Twelve leads, a bundle 16.5 mm thick, run up through the robot's hollow base reducer. Its input shaft spins round them at up to 3,070 rpm and must never touch them. Design the lining; 300 a year.

z = 0 is the reducer's output face, up positive. The lining turns with the turntable, which lies on that face and has a recess for it, 40 mm across and 2 deep, with a 35 mm hole above. The shaft and its pulley have a 29 mm bore down to z = -61, and screw heads reach z = -64.

A guard pushes on from below by hand, without tools. It covers z = -65 to -70 and holds by an inner bead, 27.36 mm in diameter and 2 mm wide, at its upper end.

The lining has to be slippery, slightly springy and thin, so I turn it from acetal.

The tube is 28 mm outside, which leaves 0.5 mm all round to the spinning shaft. A 1.5 mm wall gives a 25 mm bore, with ample room for the 16.5 mm bundle to twist. A 39.8 × 1.9 mm flange on top lies in the turntable's recess and is trapped there, so no screws are needed. At the recess's full 2 mm it would have no play in height: a flange slightly too thick would hold the turntable off the reducer, and the screws between them would clamp on plastic. With 0.1 mm of play the tube can swing by 0.15 mm at the pulley's end, within its 0.5 mm gap. Its upper inner edge is bevelled where the leads pass.

At the lower end a groove, 0.35 mm deep, takes the guard's bead, and a taper leads it on. A closed ring would be too stiff to push on by hand, so six slits, 2 mm wide and 10 long, part the end into fingers. Each bends in by 0.32 mm. The bead presses as near as 7.1 mm to the finger's root. Taken as a flat strip, its strain is 1.5 × 1.5 × 0.32 / 7.1² = 1.4%. The curve of the fingers can double that, to about 3%, which acetal still stands in a snap fit.

The part in CadQuery (millimetres):

```python
"""J1 cable sleeve."""

import cadquery as cq

face = 21  # z of the output's face
end = 33.5  # of the input shaft, behind the flange
bore = 29

RING_WEB = 6.5
BARB = 0.35
SLEEVE_SLITS = (6, 2, 10)

SLEEVE_FLANGE, SLEEVE_WALL = (40, 2), 1.5
GUARD_GAP, GUARD_BEAD, GUARD_GRIP = 1, 2, 5  # a sleeve's guard stands off the pulley's screws; the width of its bead, and how far the sleeve goes in


def sleeve_sizes():
    """Its inner and outer radius, and z of its guard's face."""
    outer = bore / 2 - 0.5
    return outer - SLEEVE_WALL, outer, -face - end - RING_WEB - 3 - GUARD_GAP


def sleeve_profile():
    """It lines the spinning input shaft, and has a groove for its guard; z = 0 on the output's face."""
    (flange, thick), (inner, outer, face) = SLEEVE_FLANGE, sleeve_sizes()
    end, front, rear = face - GUARD_GRIP, face - GUARD_BEAD - 0.1, face + 0.1
    top = thick - 0.1  # under the recess's floor, so that the flange cannot hold the turntable off the reducer
    return [(inner, end), (outer - 0.6, end), (outer, end + 1.5), (outer, front), (outer - BARB, front), (outer - BARB, rear), (outer, rear), (outer, 0),
            (flange / 2 - 0.1, 0), (flange / 2 - 0.1, top), (inner + 1, top), (inner, top - 1)]


profile = sleeve_profile()
count, width, depth = SLEEVE_SLITS
outer = sleeve_sizes()[1]

piece = cq.Workplane("XZ").polyline(profile).close().revolve(360, (0, 0), (0, 1))
slits = (
    cq.Workplane("XY", origin=(0, 0, min(z for _, z in profile)))
    .polarArray(outer, 0, 360, count)
    .rect(4 * SLEEVE_WALL, width)
    .extrude(depth)
)

result = piece.cut(slits)
```
